Design the part that closes a robot vacuum's right-hand wheel gearbox and carries the wheel's axle. Measured from the axle (x forward, y up, z outward), the gearbox rim is at z = 14, its inner wall runs 19.0, 12.4 and 12.6 mm round centres at (0, 0), (39.9, -5.6) and (49, 3), its pilot holes for 2.2 mm screws with 1.8 mm heads are at (-22.7, 0), (28, 20.6) and (55.4, -12.4), and two 2 mm gear pins at (22.8, 0) and (39.9, -5.6) end at z = 15. Two 5 x 11 x 5 mm bearings lie at z = 14 to 19 and 23 to 28, the wheel turns from z = 18.5 outward with a hollow 51 mm wide round them, stall loads the inner bearing with 124 N, and 100,000 are needed a year.

The wheel's hollow leaves room for a bearing boss inside it, so the load stays close to the outer bearing. The lid is a 2 mm PC-ABS moulding with a 15.4 mm boss up to z = 28. Beside the boss, the plate and its screw heads reach z = 17.8, which leaves 0.7 mm to the wheel.

Each mould half cores one bearing seat. The seats are 10.94 mm across for a light press, but parallel only over the last 2.2 mm, and open toward their mouths for draft. Stall puts 124/(11 x 2.2) = 5 MPa on the inner land. A shoulder between the seats sets the bearings' distance.

A lip 0.8 mm deep locates the lid inside the gearbox wall with 0.1 mm of play. Two small bosses hold the free ends of the gear pins in 2.05 mm holes, so the lid slides on over pins already fixed at their other end.

The part in CadQuery (millimetres):

```python
"""Right arm lid."""

from math import acos, atan2, cos, degrees, dist, radians, sin, tan
import cadquery as cq

DRAFT = 1
WALL, CASE_WALL = 2, 1.8
BIG, SMALL = 2.9, 2.2  # thread-forming screws
CLEAR = {BIG: 3.2, SMALL: 2.5}
BOSS = {BIG: 6.6, SMALL: 5.2}
TIGHT = 0.06
PINION_TEETH = 10
PINION_M = 0.5
GEAR_PIN = 2
WHEEL_STAGES = [(0.8, 45, 12), (0.6, 48, 12), (PINION_M, 40, PINION_TEETH)]  # module, wheel, pinion: 60 to 1
ARM_MOTOR, ARM_DEEP, ARM_R = (49, 3), 14, 20.8
ARM_EARS = [(-22.7, 0), (28, 20.6), (55.4, -12.4)]
BEARING_D = 11
BEARING_W = 5
BEARINGS_Z = (14, 23)


def polar(r, angle, about=(0, 0)):
    return about[0] + r * cos(radians(angle)), about[1] + r * sin(radians(angle))


def bearing_to(a, b):
    return degrees(atan2(b[1] - a[1], b[0] - a[0]))


def level(z):
    return cq.Workplane("XY", origin=(0, 0, z))


def belt(circles, z, grow=0):
    """The outline of a belt laid anticlockwise round (centre, radius) circles."""
    leaves = [bearing_to(a, b) - degrees(acos((ra - rb) / dist(a, b))) for (a, ra), (b, rb) in zip(circles, circles[1:] + circles[:1])]
    wire = level(z)
    for i, ((at, r), start, end) in enumerate(zip(circles, leaves[-1:] + leaves[:-1], leaves)):
        first = polar(r + grow, start, at)
        wire = wire.lineTo(*first) if i else wire.moveTo(*first)
        wire = wire.threePointArc(polar(r + grow, start + (end - start) % 360 / 2, at), polar(r + grow, end, at))
    return wire.close()


def turned(*points):
    """A solid of revolution about z from its (radius, z) outline."""
    return cq.Workplane("XZ").polyline(points).close().revolve(360, (0, 0), (0, 1))


def seat(d, z0, z1, land):
    """A bore that is parallel over its land at z1, and opens with draft toward its mouth at z0."""
    way = 1 if z1 > z0 else -1
    mouth = d / 2 + 0.015 * (abs(z1 - z0) - land)
    return turned((0, z0), (mouth + 0.3, z0), (mouth, z0 + way * 0.3), (d / 2, z1 - way * land), (d / 2, z1), (0, z1))


def centres(stage):
    return stage[0] * (stage[1] + stage[2]) / 2


def lip(circles, z, depth):
    """The lap joint by which a gear case's lid locates inside the wall."""
    outer = belt(circles, z, -CASE_WALL - 0.1).extrude(-depth, taper=DRAFT)
    inner = belt(circles, z, -CASE_WALL - 1.1).extrude(-depth, taper=-DRAFT)
    return outer.cut(inner)


O = (0, 0)
ARM_SECOND = (centres(WHEEL_STAGES[0]), 0)
ARM_SPAN = dist(ARM_SECOND, ARM_MOTOR)
ARM_KINK = degrees(acos((centres(WHEEL_STAGES[1]) ** 2 + ARM_SPAN ** 2 - centres(WHEEL_STAGES[2]) ** 2) / (2 * centres(WHEEL_STAGES[1]) * ARM_SPAN)))
ARM_FIRST = polar(centres(WHEEL_STAGES[1]), bearing_to(ARM_SECOND, ARM_MOTOR) - ARM_KINK, ARM_SECOND)
ARM_CIRCLES = [(O, ARM_R), (ARM_FIRST, 14.2), (ARM_MOTOR, 14.4)]
HUB_Z = BEARINGS_Z[1] + BEARING_W


def make_right_arm_lid():
    lid = (
        belt(ARM_CIRCLES, ARM_DEEP).extrude(WALL, taper=DRAFT)
        .union(level(ARM_DEEP).pushPoints(ARM_EARS).circle(BOSS[SMALL] / 2).extrude(WALL, taper=DRAFT))
        .union(level(ARM_DEEP + 1).circle((BEARING_D + 4.4) / 2).extrude(HUB_Z - ARM_DEEP - 1, taper=DRAFT))
        .union(lip(ARM_CIRCLES, ARM_DEEP, 0.8))
        .union(level(ARM_DEEP).pushPoints([ARM_FIRST, ARM_SECOND]).circle(5 / 2).extrude(-0.8, taper=DRAFT))
    )

    r, mouth = (GEAR_PIN + 0.05) / 2, ARM_DEEP - 0.8
    pin = turned((0, mouth), (r + 0.2, mouth), (r, mouth + 0.2), (r, ARM_DEEP + 1.1), (0, ARM_DEEP + 1.1))
    for x, y in (ARM_FIRST, ARM_SECOND):
        lid = lid.cut(pin.translate((x, y, 0)))

    r = (BEARING_D - 1.6) / 2
    bore = turned((0, ARM_DEEP), (r, ARM_DEEP), (r - (HUB_Z - ARM_DEEP) * tan(radians(DRAFT)), HUB_Z), (0, HUB_Z))
    return (
        lid
        .cut(seat(BEARING_D - TIGHT, ARM_DEEP, BEARINGS_Z[0] + BEARING_W, 2.2))  # seats of two 685 bearings
        .cut(seat(BEARING_D - TIGHT, HUB_Z, BEARINGS_Z[1], 2.2))
        .cut(bore)
        .cut(level(ARM_DEEP).pushPoints(ARM_EARS).circle(CLEAR[SMALL] / 2).extrude(WALL))
    )


result = make_right_arm_lid()
```
